Under a gantry's carriage plate two gear wheels run along a rack, in a space 33.5 mm high between plate and beam. Both ends of this space need a guard that keeps fingers out and travels with the carriage. Measured across the travel, the opening is 86 mm wide, from the fixed rack's tooth tips to the side of a bearing block. No gap may exceed 10 mm, and nothing may touch the beam or the rack. The plate's underside takes M4 screws. Expect oil mist, and no load beyond a knock by hand. One design should serve both ends; 120 a year.

An angle of folded sheet closes the opening with one wall and screws up under the plate with the other.

The upright wall is 28.5 mm high, so 5 mm is left over the beam: too narrow for a finger, and ample for running clearance. At 76 mm wide it leaves 10 mm over the two sides together. Set about 4 mm from the rack, it has 6 to 9 mm beside the bearing block.

The flange is 24 mm deep and has two 4.5 mm holes, 56 mm apart and 16 mm from the wall's outer face, which leaves room for a screw head beside the bend. The piece is symmetrical about its middle, so the same one fits either end.

I use 2.66 mm DC01, which folds cleanly and does not bend at a knock. The lower corners are rounded by 2 mm. It is blackened, as it sits in oil mist from the rack.

The model, in CadQuery:

```python
"""Guard."""

import cadquery as cq

CLEAR = {3: 3.4, 4: 4.5, 5: 5.5, 6: 6.6, 8: 9, 10: 11, 12: 13.5}
CORNER_R = 2  # handled corners of cut plates
GUARD_W = 76
GUARD_H = 28.5
GUARD_T = 2.66
GUARD_FLANGE = 24
GUARD_SCREWS = [(16, -28), (16, 28)]  # M4


def sheet_angle(flange, height, t, width):
    """A sheet folded once, with its four corners rounded."""
    return (
        cq.Workplane("XZ")
        .polyline([(0, -height), (0, 0), (flange, 0), (flange, -t), (t, -t), (t, -height)])
        .close()
        .extrude(width / 2, both=True)
        # the bend: inside radius t, outside radius 2 t
        .edges(cq.selectors.NearestToPointSelector((t, 0, -t)))
        .fillet(t)
        .edges("|Y and <X and >Z")
        .fillet(2 * t)
        .edges("(|Z and >X) or (|X and <Z)")
        .fillet(CORNER_R)
    )


guard = (
    sheet_angle(GUARD_FLANGE, GUARD_H, GUARD_T, GUARD_W)
    .faces(">Z")
    .workplane(origin=(0, 0, 0))
    .pushPoints(GUARD_SCREWS)
    .hole(CLEAR[4])
)

result = guard
```
